- Job: carry the forearm-roll drive from a belt pulley behind a robot's elbow to a reducer at the forearm's front.
- Datum: rear face of the ball bearing in the rear bulkhead; forward is positive.
- Bearing 45 × 68 × 12 mm, from 0 to 12. The tube enters it from the front and must be stopped by it.
- Pulley hub, 45 mm bore, pressed on from −25 to 0, with a 6 × 4 mm key.
- Shaft seal for 45 mm, from 532 to 540.
- Reducer's eccentric, 45 mm sliding bore, from 550 to 601, with a 6 × 4 × 32 mm key.
- Another tube, 34 mm outside, turns separately inside it over almost the whole length.
- Room ends at −25 and at 603.
- 14 Nm peak, 4,330 rpm. 600 a year.

Everything outside wants 45 mm and the inner tube needs 34, so the wall is nearly settled. A 36 mm bore leaves 1 mm of gap all round and a 4.5 mm wall, with 2 mm under the keyways. Torque is no concern: 14 Nm gives little more than 1 MPa.

Between the seats the outside grows to 48 mm. This makes a 1.5 mm shoulder that stops against the bulkhead bearing as the tube comes in from the front. The middle section also keeps the tube stiff: it whirls above 20,000 rpm, far over its 4,330.

The rear seat is ground to 45.012 mm for bearing and pulley. The front seat stays at 45.00, so that the eccentric slides on.

The seal runs on this front seat too, at about 10 m/s, and would soon wear a groove in soft C45. So the seat is induction-hardened to 55 HRC, about 1 mm deep, from 528 to 544, and ground there to 45.00 mm, without lead, to Ra 0.2 to 0.8 µm. This track ends 4 mm from the shoulder and 15 mm from the keyway, so the corners of both stay soft and tough.

The piece is 624 mm long and turned from C45 tube, which saves boring it from solid. The two keyways are then milled in line, 12 and 32 mm long. The seal's track is hardened next, and it and the rear seat are ground last.

The model, in build123d:

```python
"""A4 tube, the forearm-roll drive's. z runs forward from its rear end, which lies at -24 from the brief's datum."""

import math
from typing import NamedTuple
from build123d import *

FOREARM = 820
RING_FIT = 0.012
LEAD = 1  # lead-in chamfer of seats and spigots
PITCH = {3: 0.5, 4: 0.7, 5: 0.8, 6: 1, 8: 1.25, 10: 1.5, 12: 1.75, 16: 1.5, 20: 2.5}  # M16 is a fine thread
A4_TUBE_X, A5_TUBE_X, A6_SHAFT_X = (-142, FOREARM - 338), (-172, FOREARM - 347), (-158, FOREARM - 379)
A4_SEAT = 45
A4_FIT = A4_SEAT + RING_FIT
SPLINE_MODULE = 0.7
SPLINE_PLAY = 0.06
BELT_PITCH = 8
BELT_LINE = 0.69
PULLEY_FACE = 13
GROOVE_DEEP, GROOVE_ROOT, GROOVE_FLARE, GROOVE_TIP = 3.6, 2.65, 9, 0.95  # ISO 13050 H8M: depth, bottom radius, flare of each flank and tip radius
LOW_KEY = (6, 4, 2.5)
KEY_LENGTH, LONG_KEY = 12, 32  # in pressed hubs, and in the reducers' sliding eccentrics
X = (1, 0, 0)
Y = (0, 1, 0)
Z = (0, 0, 1)


def polar(r, angle):
    return r * math.cos(math.radians(angle)), r * math.sin(math.radians(angle))


def facing(way, at=(0, 0, 0)):
    """The plane through a point that faces that way."""
    return Plane(at, x_dir=Y if abs(way[0]) > 0.99 else X if abs(way[0]) < 1e-9 else Vector(way).cross(Vector(Z if abs(way[2]) < 1e-9 else Y)), z_dir=way)


def outline(points, plane=Plane.XY):
    """A sketch through corners (u, v) or (u, v, radius)."""
    turn = sum(a[0] * b[1] - a[1] * b[0] for a, b in zip(points, [*points[1:], points[0]]))
    with BuildSketch(plane) as sketch:
        Polygon(*[p[:2] for p in (points if turn > 0 else points[::-1])], align=None)
        for p in points:
            if len(p) > 2:
                fillet(sketch.vertices().sort_by_distance((p[0], p[1], 0))[0], p[2])
    return sketch.sketch


def spin(profile, way=Z, at=(0, 0, 0), mode=Mode.ADD):
    """Revolves corners (radius, height) about an axis."""
    plane = facing(way, at)
    seam = plane.x_dir.rotate(Axis((0, 0, 0), way), 37)
    return revolve(outline(profile, Plane(at, x_dir=seam, z_dir=seam.cross(plane.z_dir))), Axis(at, way), mode=mode)


def rod(d, start, end, way=Z, at=(0, 0, 0), mode=Mode.ADD, bore=0):
    return spin([(bore / 2, start), (d / 2, start), (d / 2, end), (bore / 2, end)], way, at, mode)


def prism(points, start, end, way=Z, mode=Mode.ADD, taper=0):
    """Extrudes corners from start to end along X (corners y, z), Y (corners x, z) or Z (corners x, y)."""
    plane = {X: Plane.YZ.offset(start), Y: Plane.XZ.offset(-start), Z: Plane.XY.offset(start)}[way]
    return extrude(outline(points, plane), abs(end - start), dir=Vector(way) * math.copysign(1, end - start), taper=taper, mode=mode)


def rectangle(u0, u1, v0, v1, radius=0):
    return [(u, v, radius) if radius else (u, v) for u, v in ((u0, v0), (u1, v0), (u1, v1), (u0, v1))]


class Cut(NamedTuple):
    """One operation. at: points on the finished face; way: toward the tool; over: metal that stands above that face.
    face, bore, seat (a fit) and spigot clear the ring between inner and d; slot, keyway and notch run between two points."""
    name: str
    kind: str
    way: tuple
    at: list
    d: float
    depth: float = 0
    inner: float = 0
    over: float = 0


def cut_profile(cut):
    r, ri, top, low = cut.d / 2, cut.inner / 2, cut.over, -cut.depth
    if cut.kind == "tap":
        core, floor = (cut.d - PITCH[cut.d]) / 2, low - 3 * PITCH[cut.d]
        return [(0, top), (r, top), (r, low), (core, low), (core, floor), (0, floor - core * 0.364)]
    if cut.kind in ("drill", "ream"):
        return [(0, top), (r, top), (r, low), (0, low - r * 0.364)]
    if cut.kind == "seat":
        return [(ri, top + 0.5), (r + LEAD, top + 0.5), (r + LEAD, 0), (r, -LEAD), (r, low), (ri, low)]
    if cut.kind == "spigot":
        return [(ri - LEAD, top + 0.5), (r, top + 0.5), (r, low), (ri, low), (ri, -LEAD), (ri - LEAD, 0)]
    return [(ri, top), (r, top), (r, low), (ri, low)]


def machine(cuts):
    """Takes the listed features out of the piece that is being built."""
    for cut in cuts:
        if cut.kind in ("slot", "keyway"):
            tools = []
            for a, b in zip(cut.at[::2], cut.at[1::2]):
                a, b = Vector(a), Vector(b)
                with BuildSketch(Plane((a + b) / 2 + Vector(cut.way) * cut.over, x_dir=b - a, z_dir=cut.way)) as slot:
                    SlotCenterToCenter((b - a).length, cut.d)
                tools.append(extrude(slot.sketch, -cut.depth - cut.over, mode=Mode.PRIVATE))
        elif cut.kind == "notch":
            a, b = (Vector(at) for at in cut.at)
            vee = outline([(-cut.d, cut.d / 2), (0, -cut.d / 2), (cut.d, cut.d / 2)], Plane(a, x_dir=Vector(cut.way).cross(b - a), z_dir=b - a))
            tools = [extrude(vee, (b - a).length, dir=b - a, mode=Mode.PRIVATE)]
        else:
            tool = spin(cut_profile(cut), cut.way, mode=Mode.PRIVATE)
            tools = [Pos(*p) * tool for p in cut.at]
        add([s for t in tools for s in t.solids()], mode=Mode.SUBTRACT)


def pulley_d(teeth):
    return teeth * BELT_PITCH / math.pi - 2 * BELT_LINE


class Round(NamedTuple):
    """Outside and inside as corners (radius, z) with z rising; grooves as (diameter, from, to); a hub's keyway as (width, reach, from, to);
    a pulley's teeth, from z = 0; a spline and splined sockets as (teeth, from, to)."""
    outside: list
    inside: list = []
    cuts: list = []
    grooves: list = []
    keyway: tuple = ()
    teeth: int = 0
    spline: tuple = ()
    sockets: list = []


def stepped(start, *steps, bore=False, edge=0.5):
    """Corners of a row of (diameter, end) steps, with their outer edges chamfered. A bore of diameter 0 is solid metal."""
    sign, points = -1 if bore else 1, []
    for k, (d, end) in enumerate(steps):
        if d:
            for z, other, way in ((start, steps[k - 1][0] if k else None, 1), (end, steps[k + 1][0] if k + 1 < len(steps) else None, -1)):
                broken = other is None or sign * (d - other) > 2.5 * edge
                points += [(d / 2 - sign * edge, z), (d / 2, z + way * edge)][::way] if broken else [(d / 2, z)]
        else:
            points += [(0, start), (0, end)]
        start = end
    return points


def keyways(d, key, *places, length=KEY_LENGTH):
    width, _, depth = key
    reach = (length - width) / 2
    return Cut("Keyway", "keyway", X, [(d / 2, 0, z + side * reach) for z in places for side in (-1, 1)], width, depth, 0, 0.5)


def turned(shape):
    """Adds a turned piece to the one that is being built."""
    (_, start), (_, end) = shape.outside[0], shape.outside[-1]
    spin([*shape.outside, *(shape.inside or [(0, start), (0, end)])[::-1]])
    for d, z0, z1 in shape.grooves:
        rod(400, z0, z1, mode=Mode.SUBTRACT, bore=d)
    if shape.keyway:
        width, reach, z0, z1 = shape.keyway
        prism(rectangle(0, reach, -width / 2, width / 2), z0, z1, Z, Mode.SUBTRACT)
    if shape.teeth:
        groove = prism(belt_groove(shape.teeth), 0, PULLEY_FACE, Z, Mode.PRIVATE)
        add([groove.rotate(Axis.Z, 360 * (k + 0.5) / shape.teeth).solid() for k in range(shape.teeth)], mode=Mode.SUBTRACT)
    if shape.spline:
        teeth, z0, z1 = shape.spline
        with BuildSketch(Plane.XY.offset(z0)) as gaps:
            Circle(spline_d(teeth) / 2 + 1)
            add(spur_outline(teeth, SPLINE_MODULE, SPLINE_PLAY), mode=Mode.SUBTRACT)
        extrude(gaps.sketch, z1 - z0, mode=Mode.SUBTRACT)
    for teeth, z0, z1 in shape.sockets:
        prism(socket_outline(teeth), z0, z1, Z, Mode.SUBTRACT)
    machine(shape.cuts)


def belt_groove(teeth, beyond=1.05):
    """Corners of one groove on +x: a round bottom, flared flanks and rounded tips."""
    r, (cos, sin) = pulley_d(teeth) / 2, polar(1, GROOVE_FLARE)
    apex, mouth = r - GROOVE_DEEP + GROOVE_ROOT - GROOVE_ROOT / sin, r - 0.1
    half = (mouth - apex) * sin / cos
    side = [(mouth, half, GROOVE_TIP), (mouth, half + beyond), (r + 8, half + beyond)]
    return [*side[::-1], (apex, 0, GROOVE_ROOT), *((u, -v, *tip) for u, v, *tip in side)]


def spline_d(teeth, height=1):
    """The diameter so many modules over the pitch circle."""
    return round(SPLINE_MODULE * (teeth + 2 * height), 1)


def socket_outline(teeth):
    """The broach for a splined socket, with a tooth on +x."""
    flank = involute_gap(teeth, SPLINE_MODULE, 0, spline_d(teeth, -1.2) / 2, spline_d(teeth, 1.25) / 2, 4)
    return [polar(r, 360 * (k + 0.5) / teeth + side * math.degrees(half)) for k in range(teeth) for side in (-1, 1) for r, half in flank[::side]]


def involute_gap(teeth, module, backlash, low, high, count=5):
    """One flank of a tooth gap as (radius, half angle of the gap), from the root up."""
    pitch = teeth * module / 2
    base, inv = pitch * math.cos(math.radians(20)), lambda a: math.tan(a) - a
    start = max(base, low)
    half = lambda r: (math.pi * module / 2 + backlash) / (2 * pitch) - inv(math.radians(20)) + inv(math.acos(min(base / r, 1)))
    radii = [start + (high - start) * (k / (count - 1)) ** 1.5 for k in range(count)]
    return [(low, half(start))] * (low < base) + [(r, half(r)) for r in radii]


def spur_outline(teeth, module, backlash=0.1, first=0):
    """A spur gear with a tooth on +x, turned on by first teeth."""
    pitch = teeth * module / 2
    flank = involute_gap(teeth, module, backlash, pitch - 1.25 * module, pitch + module)
    curve = flank[-5:]
    with BuildSketch() as sketch:
        with BuildLine():
            for k in range(teeth):
                middle, step = 360 * (k + first + 0.5) / teeth, 360 / teeth
                at = lambda p, side, middle=middle: polar(p[0], middle + side * math.degrees(p[1]))
                for side in (-1, 1):
                    Spline(*[at(p, side) for p in curve])
                    if len(flank) > 5:
                        Line(at(flank[0], side), at(flank[1], side))
                Line(at(flank[0], -1), at(flank[0], 1))
                RadiusArc(at(flank[-1], 1), at(flank[-1], -1, middle + step), -flank[-1][0])
        make_face()
    return sketch.sketch


A4_TUBE_LENGTH, A5_TUBE_LENGTH, A6_SHAFT_LENGTH = (b - a for a, b in (A4_TUBE_X, A5_TUBE_X, A6_SHAFT_X))
A4_TUBE_KEYS = (12, A4_TUBE_LENGTH - 25)
A4_TUBE = Round(stepped(0, (A4_FIT, 36), (48, A4_TUBE_LENGTH - 76), (A4_SEAT, A4_TUBE_LENGTH)), stepped(0, (36, A4_TUBE_LENGTH), bore=True),
                [keyways(A4_SEAT, LOW_KEY, A4_TUBE_KEYS[0]), keyways(A4_SEAT, LOW_KEY, A4_TUBE_KEYS[1], length=LONG_KEY)])  # the seal's track, from z = 552 to 568, is induction-hardened to 55 HRC and ground without lead
shape = A4_TUBE

with BuildPart() as piece:
    turned(shape)

result = piece.part
```
